- Hinged striker of a short-circuit release: a magnet pulls one end in, and the other end strikes a trip bar.
- Datum: its hinge pin, 4 mm in diameter. Up is along the conductor, forward is away from it.
- Magnet: two poles 4 mm thick, inner faces 35 mm apart, reaching down to -25 mm. Their faces slope so that they meet a flat face lying 7 mm forward of the pin after a 9 degree swing.
- Non-magnetic spacers on the pin leave 27 mm between them.
- A return spring, 9.5 mm outside, presses forward at -18 mm with about 18 N at rest, and sits round the head of a 4 mm rivet.
- An M3 calibrating screw at +17 mm rests on the conductor, 5.5 mm behind the pin.
- Trip bar pad: 5 mm in diameter, centred at +22 mm, 12 mm forward; it needs about 15 N.
- 18,000 yearly.

It has to carry flux at one end and act as a hammer at the other. One piece of 4 mm low-carbon steel does both, blanked, bent and zinc-plated.

The lower end is 43 mm wide, so it covers both poles to their outer edges, and 16 mm long. Its rear face lies 7 mm forward of the pin, where the sloped poles meet it flat.

Two ears bend back to the pin. They measure 26 mm over the outside, which leaves 1 mm of end play between the spacers, so plating and tolerances cannot jam it. The 4.2 mm pin holes start less than 1 mm from the bends and would be pulled oval, so they are drilled in line after bending.

The tail is 9 mm wide and ends at 23.5 mm, past the centre of the pad. It has the tapped M3 hole for the calibrating screw. A 4.1 mm hole takes the spring's rivet.

The model, in OpenSCAD:

```openscad
// Armature. The origin is on the hinge pin's axis, midway between the ears: x is up, y forward, z along the pin.

$fn = 96;
eps = 0.01;

HALF = 112.5;
BACK = 142;
RIVET_HOLE = 4.1;
MAGNET_Z = [88, 120];
MAGNET_HALF = 17.5;
MAGNET_T = 4;
MAGNET_RIVETS = [95, 107];
CLAPPER_PIN = [110.5, 113];
CLAPPER_OFF = 7;
CLAPPER_HOLES = [4, 4.2];
EAR_R = 5;
SPACER = [8, 1.85, 4];  // the spacers keep the flux out of the hinge
END_PLAY = 1;
TAIL_HALF = 4.5;
TAIL_END = 23.5;
STOP_SCREW_U = 17;

function rect(x0, x1, y0, y1, r = 0) = [[x0, y0, r], [x1, y0, r], [x1, y1, r], [x0, y1, r]];

MAGNET_U = [for (z = MAGNET_Z) z - CLAPPER_PIN[1]];
EAR_X = MAGNET_HALF - SPACER[2] - END_PLAY / 2 - MAGNET_T;
EAR_U = [-EAR_R, EAR_R];
POLE_END = [
    [MAGNET_U[0], MAGNET_HALF + MAGNET_T, 1],
    [-9, MAGNET_HALF + MAGNET_T, 1],
    [-9, TAIL_HALF, 1.5],
    [EAR_U[0], TAIL_HALF, 0.4]
];

// Outline in (x, z), symmetric about z = 0
function armature(ear) =
    let (side = concat(
        POLE_END,
        [for (u = EAR_U) [u, ear, 0]],
        [[EAR_U[1], TAIL_HALF, 0.4], [TAIL_END, TAIL_HALF, 2]]
    ))
    concat(
        [for (c = side) [c[0], -c[1], c[2]]],
        [for (i = [len(side) - 1 : -1 : 0]) side[i]]
    );

// Points of the arc that rounds corner p, between its neighbours a and b
function fillet(a, p, b, r) =
    r == 0 ? [p] :
    let (
        u = (a - p) / norm(a - p),
        v = (b - p) / norm(b - p),
        angle = acos(u * v),
        centre = p + (u + v) / norm(u + v) * r / sin(angle / 2),
        start = p + u * r / tan(angle / 2) - centre,
        from = atan2(start[1], start[0]),
        sweep = (cross(u, v) < 0 ? 1 : -1) * (180 - angle),
        steps = ceil($fn * abs(sweep) / 360)
    )
    [for (i = [0 : steps])
        let (t = from + sweep * i / steps)
        centre + r * [cos(t), sin(t)]];

// A face from corners [x, y, radius]
module profile(corners) {
    n = len(corners);
    xy = [for (c = corners) [c[0], c[1]]];
    polygon([for (i = [0 : n - 1])
        each fillet(xy[(i + n - 1) % n], xy[i], xy[(i + 1) % n], corners[i][2])]);
}

// An outline in (x, z), drawn from y0 to y1
module prism(corners, y0, y1) {
    translate([0, y1, 0])
        rotate([90, 0, 0])
            linear_extrude(y1 - y0)
                profile(corners);
}

// Cutters for round holes at (x, z), d across, from y0 to y1
module posts(places, d, y0, y1) {
    for (p = places)
        translate([p[0], y1 + eps, p[1]])
            rotate([90, 0, 0])
                cylinder(d = d, h = y1 - y0 + 2 * eps);
}

// Cutters for through holes along z
module holes(places, d) {
    for (p = places)
        translate([p[0], p[1], 0])
            cylinder(d = d, h = 2 * BACK, center = true);
}

// A sheet bent to a U along x: legs inside at z = +-half, the web's outside at y = web, the legs toward -y
module channel(half, web, length, radius = MAGNET_T, t = MAGNET_T) {
    module outline(side, top, r, end)
        profile([[top, -side, r], [top, side, r], [end, side, 0], [end, -side, 0]]);

    rotate([90, 0, 90])
        linear_extrude(2 * length, center = true)
            difference() {
                outline(half + t, web, radius + t, web - length);
                outline(half, web - t, radius, web - length - eps);
            }
}

back = CLAPPER_OFF;
front = CLAPPER_OFF + MAGNET_T;

module clapper() {
    difference() {
        union() {
            intersection() {
                channel(EAR_X, front, 40);
                linear_extrude(2 * HALF, center = true)
                    profile(rect(EAR_U[0], EAR_U[1], -EAR_R, 20, EAR_R - 0.1));
            }
            prism(armature(EAR_X - MAGNET_T), back, front);
        }
        holes([[0, 0]], CLAPPER_HOLES[1]);
        posts([[MAGNET_RIVETS[0] - CLAPPER_PIN[1], 0]], RIVET_HOLE, back, front);
        posts([[STOP_SCREW_U, 0]], 3, back, front);  // M3
    }
}

clapper();
```
